- Joins a robot flange to the thin base of a vacuum gripper. There are two mounting places, so 600 a year.
- Datum: the mount's axis on the base's top face, x along the gripper.
- The base is 8 mm aluminium, but a channel under it leaves only 2 mm of metal for |y| < 10. Full thickness runs from there to |y| = 30.
- The flange's foot is a flat-ended tube, 31.96 mm across, and must stand 8 mm above the base. Four M5 screws come down through it on a 17 mm circle, at 45 degrees to x, and reach 7 mm below the foot. A 3 mm dowel at x = 10 sets its angle.
- Another unit begins at y = 20.5.
- Loads: 350 N pull with 18 N m, or 80 N sideways with 21 N m.

The flange's screws sit 6 mm from the centre line, right over the channel, where 2 mm of base can't hold a thread. The seat takes those threads and passes the load to four M5 screws at ±17, ±15, which reach the full 8 mm lands. The most loaded of them sees about 350 N under the pull, and 470 N when the sideways load acts diagonally.

It is a 48 x 40 x 10 mm block of 6061; the neighbour at 20.5 mm sets the width. A 32 mm recess, 2 mm deep, centres the tube with 0.04 mm of play and leaves 8 mm for the M5 threads. The button heads of the outer screws clear the tube by 1.9 mm.

Two 3.05 mm holes slip over dowels in the base, and a 2.98 mm hole holds the flange's dowel by press. The slip holes are at -9, -16.5 and 10, 16.5. With the second at 9, 16.5 the seat would also fit when turned by half a turn, which would put the flange's dowel at x = -10 and the gripper back to front on the robot. With it at 10, a turned seat sits 1 mm off, and its outer screws, with 0.25 mm of play all round, can't enter their threads. The base's designer is asked to move the base's dowel by the same 1 mm, from 9, 16.5 to 10, 16.5, at both mounting places. That must be settled before the seat is made, since it doesn't go onto a base with the dowel at 9, 16.5. Recess, threads and dowel holes are all milled from the top in one set-up, so their positions agree. Then the grip is faced off.

The part in FreeCAD (millimetres):

```python
"""Flange seat."""

import math
import FreeCAD as App
import Part
from FreeCAD import Vector

DOWEL_PRESS = 2.98
DOWEL_SLIP = 3.05
TUBE_D = 32
FOOT_PCD = 17
FOOT_PIN_R = 10
SEAT_L, SEAT_W, SEAT_T, SEAT_R, SEAT_RECESS = 48, 40, 10, 6, 2
SEAT_SCREWS = [(sx * 17, sy * 15) for sx, sy in ((-1, -1), (1, -1), (1, 1), (-1, 1))]
SEAT_DOWELS = [(-9, -16.5), (10, 16.5)]  # unequal in x, so that the seat goes on one way only
CLEAR = {3: 3.4, 4: 4.5, 5: 5.5}  # clearance holes, ISO 273


def circle_of(count, diameter, first):
    """Places on a pitch circle, the first at that angle."""
    return [(diameter / 2 * math.cos(a := math.radians(first + 360 * k / count)), diameter / 2 * math.sin(a)) for k in range(count)]


FOOT_SCREWS = circle_of(4, FOOT_PCD, 45)

seat = Part.makeBox(SEAT_L, SEAT_W, SEAT_T, Vector(-SEAT_L / 2, -SEAT_W / 2, 0))
corners = [e for e in seat.Edges if abs(e.CenterOfMass.z - SEAT_T / 2) < 1e-6]
seat = seat.makeFillet(SEAT_R, corners)

holes = [Part.makeCylinder(CLEAR[5] / 2, SEAT_T, Vector(x, y, 0)) for x, y in SEAT_SCREWS]
holes += [Part.makeCylinder(5 / 2, SEAT_T, Vector(x, y, 0)) for x, y in FOOT_SCREWS]
holes += [Part.makeCylinder(DOWEL_SLIP / 2, SEAT_T, Vector(x, y, 0)) for x, y in SEAT_DOWELS]
holes.append(Part.makeCylinder(DOWEL_PRESS / 2, SEAT_T, Vector(FOOT_PIN_R, 0, 0)))
seat = seat.cut(holes)
seat = seat.cut(Part.makeCylinder(TUBE_D / 2, SEAT_RECESS, Vector(0, 0, SEAT_T - SEAT_RECESS)))

result = seat
Part.show(result)
```
